A small stepper motor rides on the carriage of a microplate reader and moves the plate drawer sideways with a lead screw. It needs an upright bracket.

Measure back from the carriage's front edge, up from its top, and inward from the motor's face.

- Carriage: 50 mm from front to rear. Both end faces are travel stops, so nothing may project past them.
- Screw holes in it, 3.4 mm, open from below: 8 and 36 mm back, 5 mm inward.
- Motor, 28 mm square: axis 36 mm back, 16 mm up; pilot 22 x 2 mm; M2.5 threads 3.5 mm deep on a 23 mm square; screw 6 mm.
- Home sensor, M5 x 0.5, parallel to the motor: 10 mm back, 14 mm up.
- The drawer's rail begins 12.5 mm inward.
- A heater's screw heads pass 37 mm up.
- Thrust along the screw: 5 N, reversing while the plate is shaken.
- The chamber is dark. Build rate: 1,000 a year.

One block holds motor and sensor, so both keep their place to each other. I mill it from aluminium 6061-T6 and anodise it black, as the chamber must be dark.

It is 49 mm long, flush with the carriage's rear face and 1 mm behind the front one, so it meets no wall before the carriage does. The M3 screws leave it 0.2 mm of play in the carriage's 3.4 mm holes, enough to stand proud at the rear, so tighten them with both rear faces against a flat plate. At 31 mm high it covers the motor's face and stays below the heater.

The thickness is 9 mm. A 12 mm screw then enters the motor by 3 of its 3.5 mm, and the block ends 3.5 mm short of the rail. The pilot sits in a recess 2.2 mm deep, which centres the motor; behind it an 8 mm hole passes the lead screw.

Two M3 threads in the foot take the screws from below. Thrust tips the block with 5 x 16 = 80 N mm. Over the 4 mm from screw to nearer edge, that is 20 N, mostly on the rear screw, which stands under the motor's axis. Between the rear thread and the pilot's recess 1.3 mm of metal remains.

The part in build123d (millimetres):

```python
"""Motor mount. Lying flat: x to the rear, y up from the carriage, z from the motor's face."""

from build123d import *

Y = Vector(0, 1, 0)
Z = Vector(0, 0, 1)
CUT = Mode.SUBTRACT
PITCH = {2: 0.4, 2.5: 0.45, 3: 0.5, 4: 0.7}
CLEAR = {2: 2.4, 2.5: 2.9, 3: 3.4, 4: 4.5}
CARRIAGE_L = 50
X_SCREW, X_SENSOR, MOUNT_X, MOUNT_T = (36, 16), (10, 14), -90, 9  # screw and sensor from the carriage's front and top; motor's face from the carriage's middle; thickness
MOUNT_HOLES = [(MOUNT_X + 5, y) for y in (8, X_SCREW[0])]
NEMA = {8: (20, 16, 15, 2), 11: (28, 23, 22, 2.5), 17: (42, 31, 22, 3)}  # side, hole pitch, pilot, screw


def span(size, middle=0):
    return middle - size / 2, middle + size / 2


def at(points, way=Z):
    """Places on the points, with their z along way."""
    return [Plane(p, z_dir=way).location for p in points]


def level(points, z):
    return [(p[0], p[1], z) for p in points]


def square(pitch, x=0, y=0):
    return [(u, v) for u in span(pitch, x) for v in span(pitch, y)]


def rounded(points, r=0):
    """A polygon; r is one corner radius, or one for each corner."""
    with BuildSketch() as sketch:
        Polygon(*points, align=None)
        for point, radius in zip(points, r if isinstance(r, tuple) else [r] * len(points)):
            if radius:
                fillet(sketch.vertices().sort_by_distance((*point, 0))[0], radius)
    face = sketch.sketch.face()
    return face if face.normal_at().Z > 0 else -face


def oblong(xs, ys, r=0, inset=0):
    (x0, x1), (y0, y1) = (xs[0] + inset, xs[1] - inset), (ys[0] + inset, ys[1] - inset)
    radii = tuple(max(v - inset, 1) if v else 0 for v in (r if isinstance(r, tuple) else [r] * 4))
    return rounded([(x0, y0), (x1, y0), (x1, y1), (x0, y1)], radii)


def prism(face, z0, z1, draft=0, mode=Mode.ADD, on=Plane.XY):
    """Extrudes the face from z0 to z1; with draft it narrows on the way."""
    face = face.moved(on.offset(z0).location)
    extrude(face if z1 > z0 else -face, abs(z1 - z0), taper=draft, mode=mode)


def block(xs, ys, zs, r=0, draft=0, mode=Mode.ADD):
    prism(oblong(xs, ys, r), *zs, draft, mode)


def pegs(d, length, points, way=Z, mode=Mode.ADD):
    with Locations(*at(points, way)):
        Cylinder(d / 2, length, align=(Align.CENTER, Align.CENTER, Align.MIN), mode=mode)


def holes(d, depth, points, way=-Z):
    pegs(d, depth, points, way, CUT)


def tapped(d, depth, points, way=-Z):
    """Blind threads, drilled two pitches deeper."""
    holes(d, depth, points, way)
    holes(d - PITCH[d], depth + 2 * PITCH[d], points, way)


side, pitch, pilot, screw = NEMA[11]
with BuildPart() as part:
    block((1, CARRIAGE_L), (0, X_SCREW[1] + side / 2 + 1), (0, MOUNT_T))
    holes(pilot + 0.1, 2.2, level([X_SCREW], 0), Z)
    holes(8, MOUNT_T, level([X_SCREW], 0), Z)
    holes(CLEAR[screw], MOUNT_T, level(square(pitch, *X_SCREW), 0), Z)
    holes(5, MOUNT_T, level([X_SENSOR], 0), Z)
    tapped(3, 7.5, [(y, 0, x - MOUNT_X) for x, y in MOUNT_HOLES], Y)

result = part.part
```
